Your part pulls a plastic piece against a bracket's leg by two M4 x 20 studs, 21 mm apart. It is hidden behind a housing, so the studs must hold themselves while nuts are tightened from the far side at 1 N m, about 1.25 kN each.

It is used in two places. In one it presses on a saddle's floor, 26 mm wide, with a 4.5 mm slot open at one end for the studs. In the other it presses on a strip 10 mm wide with two 4.5 mm holes. Both are 33 mm high and 2.7 mm thick, and the nylon should see no more than 10 MPa. At the strip, a saddle also slides along your part's edges.

A threaded collar of 37 mm radius passes in front; its axis is 43 mm from the leg. Twenty a year, for sea water.

The space is tight: 43 - 37 - 2.7 leaves 3.3 mm between plastic and passing collar. A 2 mm plate leaves 1.3 mm clear. It has to be stiff at that thickness and survive the sea, so it is 316 stainless.

The studs are clinched flush into two 4 mm holes, 21 mm apart. They can't turn, and no heads stick out toward the collar. They must be of the hardened kind made for stainless sheet: common stainless studs are too soft to clinch into 316. Take the precipitation-hardened ones, as those of 400-series steel rust in sea water. The laser cuts the outline; the holes are drilled in a jig, because clinching needs a true size.

At 33 x 16 mm it covers the full height of the plastic. The two studs' 2.5 kN then spread over about 390 mm² of saddle, 6.4 MPa, or 290 mm² of strip, 8.6 MPa. The 3 mm overhang on each side of the strip makes the T on which the saddle slides. The corners are cut by 2 mm to lead it on.

The model, in OpenSCAD:

```openscad
// Stud plate. Two flush studs are clinched into it from z = 0, so that no key is needed behind the housing.

$fn = 96;
eps = 0.01;

BRACKET_H = 33;
SADDLE_STUD_D = 4;
SADDLE_STUD_ZS = [-10.5, 10.5];
STUD_PLATE_W = 16;  // it spreads the pull of its two studs over the plastic: 6.4 MPa on the saddle, 8.6 on the guide
STUD_PLATE_T = 2;
GUIDE_LEAD_IN = 2;

module chamfered_rectangle(length, width, chamfer) {
    hull() {
        square([length - 2 * chamfer, width], center = true);
        square([length, width - 2 * chamfer], center = true);
    }
}

module stud_plate(width, thickness, hole) {
    difference() {
        linear_extrude(thickness)
            chamfered_rectangle(BRACKET_H, width, GUIDE_LEAD_IN);
        for (z = SADDLE_STUD_ZS)
            translate([z, 0, -eps])
                cylinder(d = hole, h = thickness + 2 * eps);
    }
}

stud_plate(STUD_PLATE_W, STUD_PLATE_T, SADDLE_STUD_D);
```
